- Holds a 1.9 kg battery pack down in its tray, in a robot that gets thrown about.
- Datum: the floor sheet, and the pack's middle.
- The pack is 186 mm long, with its top at 56 mm. A 10 mm foam pad on top should be squeezed to 7 mm.
- Fixed M6 studs stand 106.5 mm either side of the middle, with thin nuts whose tops are at 15 mm. Lock nuts go on from above.
- A plug on the pack begins 14 mm to one side of the lengthwise middle line.
- Design load: 150 N upward, the pack at 8 g.
- The pack must come out between fights without disturbing the tray. Two a year.

The studs lie at the pack's ends, so the strap runs lengthwise as a bridge with two ears. At 20 mm wide it passes the plug with 4 mm to spare.

The ears rest on the thin nuts at 15 mm and the bridge's underside is at 63 mm, which sets the foam's squeeze by shape and not by how hard the nuts are tightened. Inside length is 190 mm, 2 mm clear at each end of the pack.

In 2 mm sheet, 150 N bends the upper corners to about 160 MPa, below the yield of 5052-H32, an alloy that also bends without cracking at the 2 mm inside radius. A harder landing may bow the bridge.

It is cut by laser and bent, ears first. The 6.6 mm holes are drilled after bending, so bend errors do not shift them. Tumbling takes off the sharp edges.

The part in FreeCAD (millimetres):

```python
"""Battery strap. x runs along the pack from its middle; z = 0 is the underside of the ears, 15 mm above the floor sheet."""

import FreeCAD as App
import Part
from FreeCAD import Vector
import math

CLEAR = {3: 3.4, 4: 4.5, 5: 5.5, 6: 6.6, 8: 9}  # clearance holes
STUD_NUT_T = 3  # thin nuts make fixed studs of the bolts that come up through the floor
BATTERY = (186, 74, 54)
BATTERY_PAD_T = 10
BATTERY_STRAP = (20, 2, 14)
TRAY_T = 12
TRAY_FLOOR = 2
STRAP_PLAY = 2
PAD_SQUEEZE = 3
BATTERY_BOLT = BATTERY[0] / 2 + 13.5


def slope(angle):
    """The direction that rises by the angle from +x."""
    return Vector(math.cos(math.radians(angle)), 0, math.sin(math.radians(angle)))


def bent_strip(start, heading, steps, thickness, width):
    """Sheet bent along y. Its underside starts at (x, z) with that heading; steps are straights and (angle, inside radius)."""
    half = slope(heading + 90) * (thickness / 2)
    at = Vector(start[0], -width / 2, start[1]) + half
    first = Part.LineSegment(at + half, at - half).toShape()
    under, over = [], []
    for step in steps:
        up = slope(heading + 90)
        if isinstance(step, tuple):
            angle, radius = step
            # signed radius of the middle of the sheet, positive for a bend upwards
            middle = math.copysign(radius + thickness / 2, angle)
            centre = at + up * middle
            for edges, offset in ((under, -thickness / 2), (over, thickness / 2)):
                points = [centre + slope(heading + 90 + turn) * (offset - middle) for turn in (0, angle / 2, angle)]
                edges.append(Part.Arc(*points).toShape())
            heading += angle
            at = centre - slope(heading + 90) * middle
        else:
            end = at + slope(heading) * step
            for edges, offset in ((under, -thickness / 2), (over, thickness / 2)):
                edges.append(Part.LineSegment(at + up * offset, end + up * offset).toShape())
            at = end
    half = slope(heading + 90) * (thickness / 2)
    last = Part.LineSegment(at - half, at + half).toShape()
    profile = Part.Wire(under + [last] + over[::-1] + [first])
    return Part.Face(profile).extrude(Vector(0, width, 0))


BATTERY_BEND = BATTERY_STRAP[1]
BATTERY_TOP = TRAY_FLOOR + BATTERY[2]
BATTERY_EAR_Z, BATTERY_GAP = TRAY_T + STUD_NUT_T, BATTERY[0] + 2 * STRAP_PLAY
BATTERY_LEG = BATTERY_TOP + BATTERY_PAD_T - PAD_SQUEEZE - BATTERY_EAR_Z - BATTERY_STRAP[1] - 2 * BATTERY_BEND
BATTERY_STEPS = [BATTERY_STRAP[2], (90, BATTERY_BEND), BATTERY_LEG, (-90, BATTERY_BEND), BATTERY_GAP - 2 * BATTERY_BEND, (-90, BATTERY_BEND), BATTERY_LEG, (90, BATTERY_BEND), BATTERY_STRAP[2]]
BATTERY_SPAN = BATTERY_GAP / 2 + BATTERY_STRAP[1] + BATTERY_BEND + BATTERY_STRAP[2]
BATTERY_STRIP = ((-BATTERY_SPAN, 0), 0, BATTERY_STEPS, BATTERY_STRAP[1], BATTERY_STRAP[0])

strap = bent_strip(*BATTERY_STRIP)
holes = [Part.makeCylinder(CLEAR[6] / 2, BATTERY_STRAP[1] + 2, Vector(x, 0, -1)) for x in (BATTERY_BOLT, -BATTERY_BOLT)]

result = strap.cut(holes)
Part.show(result)
```
